On our sludge auger a rubber blade wipes the suction grid once a turn. Your part holds the blade against its steel paddle and has to come off quickly when the rubber is worn.

All radii are from the auger's axis. The paddle is 52 mm wide, ends at radius 122, and has two M6 threads at radius 108, 26 mm apart. The blade is 52 mm wide and 8 mm thick, and reaches from radius 92 to 148. Its two slots are 6.6 mm wide and 14.6 mm long along the radius, so that it can be set outward.

In normal running the blade leans on the paddle. When the auger backs off a jam it leans on your part instead. Assume the full 160 N m acting at the blade's tip, about 1.1 kN. Sludge and grit surround it. We need 240 a year.

Two screws alone would pull into the rubber, so their force has to be spread over the blade's full width. A flat strip of 4 mm S235 does it: 52 mm wide like the blade, and 24 mm along the radius. With the screws in the middle of the 14.6 mm slots, that covers them with almost 5 mm to spare at each end. With the blade set out by its full 4 mm, 0.7 mm is left at the outer end, so the slots stay covered.

The strip reaches radius 120, close to the paddle's end at 122. The rubber therefore bends at nearly the same place in both directions, with 28 mm free.

The rubber can't carry 1.1 kN at its tip: with 28 mm free it would see 1,080 × 28 / (52 × 8² / 6) = 55 MPa, and nitrile tears at 10 to 20. Long before that it folds back over the strip's outer edge. There, at radius 120, the 160 N m makes 1,333 N, which acts 12 mm from the screws. Between the two 6.6 mm holes and outside them, 38.8 mm of steel is left: 1,333 × 12 / (38.8 × 4² / 6) = 155 MPa, below the yield of 235 MPa.

Laser cutting makes outline and holes in one step, and the corners have 3 mm radii. The strip is then painted.

The model, in FreeCAD:

```python
"""Wiper strip."""

import FreeCAD as App
import Part
from FreeCAD import Vector

SIDES = (1, -1)
CLEAR = {3: 3.4, 4: 4.5, 6: 6.6, 8: 9, 10: 11, 12: 13.5, 16: 17.5}
HOOD_T = 4
WIPER_W = 52
STRIP_W = 24
WIPER_BOLTS = [(108, s * 13) for s in SIDES]


def circles(points, d):
    return [Part.makeCylinder(d / 2, HOOD_T, Vector(x, y, 0)) for x, y in points]


strip = Part.makeBox(
    STRIP_W, WIPER_W, HOOD_T,
    Vector(WIPER_BOLTS[0][0] - STRIP_W / 2, -WIPER_W / 2, 0),
)
corners = [
    e for e in strip.Edges
    if e.BoundBox.ZLength > HOOD_T / 2
]
strip = strip.makeFillet(3, corners)
strip = strip.cut(circles(WIPER_BOLTS, CLEAR[6]))

result = strip
Part.show(result)
```
